Mecanum wheels carry free-turning rollers round their rim. Each roller turns on a fixed shaft held between the wheel's two side plates. Needed: 384 shafts a year.

All distances are from the roller's middle, the same both ways.

- Needle bearings in the roller, 25 bore and 38 wide, are centred at 90. Their needles run directly on the shaft.
- Thrust bearings and collars of 25 bore slide on outside them.
- The plates' seats, square to the axis, are at 122.2.
- A shoulder screw passes through each plate on the axis: shoulder 16 × 40, thread M12 × 18, head bearing at 144. Its shoulder must locate the shaft and carry the load in shear.
- Radial load: up to 28 kN with the vehicle standing, at any point between the bearings.
- Floor dust and some damp; the bearings are sealed.

Needles that run directly on the shaft need a hard, ground surface, so I buy hardened 25 mm shafting and only face, bore and tap it. It is 244.4 long and fills the space between the plates' seats.

Each end has a 16 mm bore for the screw's shoulder, then an M12 thread. The shoulder reaches in to 104 from the middle and the bore's floor is at 103. That 1 mm lets the head clamp the plate before the shoulder bottoms.

The worst load falls almost wholly on one bearing. With the ends taken as free, the nearer one carries 28 × 212 / 244 = 24.3 kN. Bending at the bearing is 24.3 × 32.2 = 783 N m. Across the tapped section that is 540 MPa at the surface, where the hardened skin lies. The screw's shoulder sees 24,300 / 201 = 121 MPa in shear.

Chamfers of 1 mm outside let bearings and collars slide on.

CAD program (OpenSCAD, mm):

```openscad
// Roller shaft.

$fn = 96;
eps = 0.01;

ROLLER_HALF = 120;
ROLLER_SHAFT = 25;
THRUST_T = 4;
SHROUD = 10.5;
ROLLER_PLAY = 0.2;
ROLLER_SCREW_SEAT = 144;

CORE_HALF = ROLLER_HALF + 0.5;
THRUST_Z = CORE_HALF - SHROUD;
THRUST_COLLAR_L = 8;
ROLLER_SEAT = THRUST_Z + ROLLER_PLAY + THRUST_T + THRUST_COLLAR_L;

ROLLER_SCREW_D = 16;
ROLLER_SCREW_LENGTH = 40;
ROLLER_SCREW_THREAD = 12;
ROLLER_SCREW_THREAD_L = 18;
PITCH = 1.75;

SOCKET_Z = ROLLER_SCREW_SEAT - ROLLER_SCREW_LENGTH - 1;  // the shoulder stays clear of this floor, so that the head clamps

SHAFT_CHAMFER = 1;
SOCKET_CHAMFER = 0.5;

// (radius, height) corners of the upper end, from the outside to the axis
ROLLER_SHAFT_END = [
    [ROLLER_SHAFT / 2, ROLLER_SEAT - SHAFT_CHAMFER],
    [ROLLER_SHAFT / 2 - SHAFT_CHAMFER, ROLLER_SEAT],
    [ROLLER_SCREW_D / 2 + SOCKET_CHAMFER, ROLLER_SEAT],
    [ROLLER_SCREW_D / 2, ROLLER_SEAT - SOCKET_CHAMFER],
    [ROLLER_SCREW_D / 2, SOCKET_Z],
    [0, SOCKET_Z]
];

// The profile of a piece that is alike at both ends, from its upper half.
function both_ends(end) = concat(
    [for (i = [len(end) - 1 : -1 : 0]) [end[i][0], -end[i][1]]],
    end
);

// A tapped hole down from the origin, with its core drilled two pitches deeper.
module tapped(m, depth) {
    translate([0, 0, -depth])
        cylinder(h = depth + eps, d = m);
    translate([0, 0, -depth - 2 * PITCH])
        cylinder(h = depth + 2 * PITCH, d = m - PITCH);
}

difference() {
    rotate_extrude()
        polygon(both_ends(ROLLER_SHAFT_END));

    for (side = [0, 1])
        mirror([0, 0, side])
            translate([0, 0, SOCKET_Z])
                tapped(ROLLER_SCREW_THREAD, ROLLER_SCREW_THREAD_L + 3);
}
```
